We need the weatherproof insulating body of a 36 kV pole-top fuse cutout, 20,000 a year. It encloses a glass-epoxy rod, 31.8 mm across and 532 mm long, with three steel fittings crimped on.

Datum is the rod's middle, z along it. The end fittings' sleeves, at most 48 mm across, run from z = ±237 to ±269. Their arms, 36 wide and 8 thick, leave on the fuse side with outer faces at ±269. The middle sleeve is at most 48 across and 42 long; its earthed tang, 40 × 10, leaves on the opposite side at z = 0.

Hardware starts 51 mm from the axis beside the upper arm, 62.5 mm on the lower. A copper strip, 30 wide, lies on the upper arm's outer face and curves up, with an outside radius of 11.7 mm, to stand 46 mm from the axis. Between z = ±240 there is room to 100 mm radius.

Creepage from each arm to the tang: at least 720 mm. The rod is mounted with its top leaning 12.5 degrees towards the fuse side. Expect sun, rain, ice and -40 to 45 °C. No water may reach the rod.

Water must not find a joint, so I inject silicone directly over the primed rod and fittings. A sleeve pushed on later would leave a gap along the whole rod.

The trunk is 42 mm, which puts 5.1 mm over the rod. Bosses of 55 mm cover the sleeves by at least 3.5 mm, and rounded blocks close round the roots of arms and tang. These blocks stop 49 mm from the axis, 2 mm short of the hardware beside the upper arm. The copper strip curves up over the upper block and clears its 4 mm rounding by 0.8 mm. On the lower arm a 1.5 mm skin runs on to 62 mm.

Each half has nine sheds at 23 mm pitch, alternately 132 and 112 mm, so that water dripping from a wide rim clears the next one, even on the tang side, where the lean takes 5 of the 10 mm between them. Their faces give 5 × 90 + 4 × 70 = 730 mm, and the trunk takes the total past 900 mm. The sheds taper to a 3 mm rim, and both faces fall outward, 9 degrees above and 2 below. With the lean, the tops on the tang side fall 3.5 degrees back to the trunk, so their water runs round it and off the fuse side. The underside is undercut in the mould by 45 × tan 2° = 1.6 mm, but the soft rim lifts past that as the mould opens. Their roots have 3 mm radii.

CAD program (CadQuery, mm):

```python
"""Housing."""

from math import cos, radians, sin, tan
import cadquery as cq


def step(start, length, angle):
    """The point that lies a length from start, at an angle from +x."""
    return start[0] + length * cos(radians(angle)), start[1] + length * sin(radians(angle))


HOUSING_L, TRUNK_D, BOSS_D, END_BOSS_L, MID_BOSS_L, BOSS_R = 548, 42, 55, 40, 48, 2.5
SHED_D, SHEDS, SHED_SPAN, SHED_STARTS = (132, 112), 9, 185, (-227, 32.5)
SHED_RIM, SHED_SLOPE, SHED_UNDER, SHED_ROOT_R = 3, 9, 2, 3
COVER_L, COVER_W, COVER_T, COVER_R = 49, 47, 18, 4
SKIN_L, SKIN_T = 62, 1.5
CORE_D, CORE_L = 31.8, 532
SLEEVE_D, END_SLEEVE_L, MID_SLEEVE_L = 48, 32, 42
BARREL_D, END_BARREL_L, MID_BARREL_L = 41, 21, 13  # parallel lands for the crimping dies
DRAFT, FORGED_FILLET, FORGED_EDGE = 5, 3, 2
ARM_Z, ARM_L, ARM_T = 269, 90, 8
ARM_W = 36
TANG_KNEE, TANG_L, TANG_T, TANG_ANGLE, TANG_R = (78, 0), 70, 10, 17, 20
TANG_W = 40


def blend(body, radius, point):
    """Rounds the edge that lies nearest to the point."""
    return body.edges(cq.selectors.NearestToPointSelector(point)).fillet(radius)


def barrel_cut(z, length):
    """What is cut from the outside of a sleeve whose end lies at z: the draft."""
    return cq.Workplane("XY", origin=(0, 0, z)).circle(SLEEVE_D / 2).circle(BARREL_D / 2).extrude(length)


def make_end_fitting():
    """The room that an end fitting takes up, with its arm at z = 0 and its sleeve upward."""
    sleeve = cq.Workplane("XY").circle(SLEEVE_D / 2).extrude(END_SLEEVE_L, taper=DRAFT)
    fitting = (
        cq.Workplane("XY")
        .center(-ARM_L / 2, 0)
        .rect(ARM_L, ARM_W)
        .extrude(ARM_T, taper=DRAFT)
        .union(sleeve)
    )
    fitting = blend(fitting, FORGED_FILLET, (-SLEEVE_D / 2, 0, ARM_T))
    fitting = blend(fitting, FORGED_EDGE, (0, 0, END_SLEEVE_L))
    return fitting.cut(barrel_cut(END_SLEEVE_L, -END_BARREL_L))


def make_centre_fitting():
    """The room that the centre fitting takes up."""
    flat = TANG_W / 2 - TANG_T / 2 * tan(radians(DRAFT))
    bend = TANG_R * tan(radians(TANG_ANGLE / 2))
    path = (
        cq.Workplane("XZ")
        .lineTo(TANG_KNEE[0] - bend, TANG_KNEE[1])
        .tangentArcPoint(step(TANG_KNEE, bend, -TANG_ANGLE), relative=False)
        .lineTo(*step(TANG_KNEE, TANG_L, -TANG_ANGLE))
    )
    tang = (
        cq.Workplane("YZ")
        .polyline([(TANG_W / 2, 0), (flat, TANG_T / 2), (-flat, TANG_T / 2),
                   (-TANG_W / 2, 0), (-flat, -TANG_T / 2), (flat, -TANG_T / 2)])
        .close()
        .sweep(path)
    )
    half = MID_SLEEVE_L / 2
    tip = SLEEVE_D / 2 - half * tan(radians(DRAFT))
    sleeve = (
        cq.Workplane("XZ")
        .polyline([(0, -half), (-tip, -half), (-SLEEVE_D / 2, 0), (-tip, half), (0, half)])
        .close()
        .revolve(360, (0, 0, 0), (0, 1, 0))
    )
    fitting = tang.union(sleeve)
    for side in (1, -1):
        fitting = blend(fitting, FORGED_FILLET, (SLEEVE_D / 2, 0, side * TANG_T / 2))
        fitting = blend(fitting, FORGED_EDGE, (0, 0, side * half))
    for side in (1, -1):
        fitting = fitting.cut(barrel_cut(side * half, -side * MID_BARREL_L))
    return fitting


trunk, end = TRUNK_D / 2, HOUSING_L / 2


def sheds(start):
    points = []
    for k in range(SHEDS):
        rim, z = SHED_D[k % 2] / 2, start + k * SHED_SPAN / (SHEDS - 1) - SHED_RIM / 2
        points += [
            (trunk, z + (rim - trunk) * tan(radians(SHED_UNDER))),
            (rim, z),
            (rim, z + SHED_RIM),
            (trunk, z + SHED_RIM + (rim - trunk) * tan(radians(SHED_SLOPE))),
        ]
    return points


rims = cq.selectors.BoxSelector((min(SHED_D) / 2 - 1, -end, -1), (max(SHED_D) / 2 + 1, end, 1))
roots = cq.selectors.BoxSelector((trunk - 1, 1 - end, -1), (trunk + 1, end - 1, 1))
profile = (
    cq.Sketch()
    .polygon([(0, -end), (trunk, -end), *sheds(SHED_STARTS[0]), *sheds(SHED_STARTS[1]),
              (trunk, end), (0, end), (0, -end)])
    .vertices(rims)
    .fillet(0.45 * SHED_RIM)
    .reset()
    .vertices(roots)
    .fillet(SHED_ROOT_R)
    .reset()
)
housing = cq.Workplane("XZ").placeSketch(profile).revolve(360, (0, 0, 0), (0, 1, 0))

for low, length in ((-end, END_BOSS_L), (-MID_BOSS_L / 2, MID_BOSS_L), (end - END_BOSS_L, END_BOSS_L)):
    boss = cq.Workplane("XY", origin=(0, 0, low)).circle(BOSS_D / 2).extrude(length)
    housing = housing.union(boss.edges("%CIRCLE").fillet(BOSS_R))

cover = cq.Workplane("XY").box(COVER_L, COVER_W, COVER_T).edges().fillet(COVER_R)
arm = ARM_Z - ARM_T / 2
for place in ((-COVER_L / 2, 0, arm), (COVER_L / 2, 0, 0), (-COVER_L / 2, 0, -arm)):
    housing = housing.union(cover.translate(place))

skin = (
    cq.Workplane("YZ", origin=(0, 0, -arm))
    .rect(ARM_W + 2 * SKIN_T, ARM_T + 2 * SKIN_T)
    .extrude(-SKIN_L)
    .edges("|X")
    .fillet(SKIN_T)
)
housing = housing.union(skin)

core = cq.Workplane("XY").cylinder(CORE_L, CORE_D / 2)
low_fitting = make_end_fitting().translate((0, 0, -ARM_Z))
high_fitting = low_fitting.rotate((0, 0, 0), (1, 0, 0), 180)
# the crimps shut the rubber out of the sleeves
for metal in (core, make_centre_fitting(), high_fitting, low_fitting):
    housing = housing.cut(metal)

result = housing
```
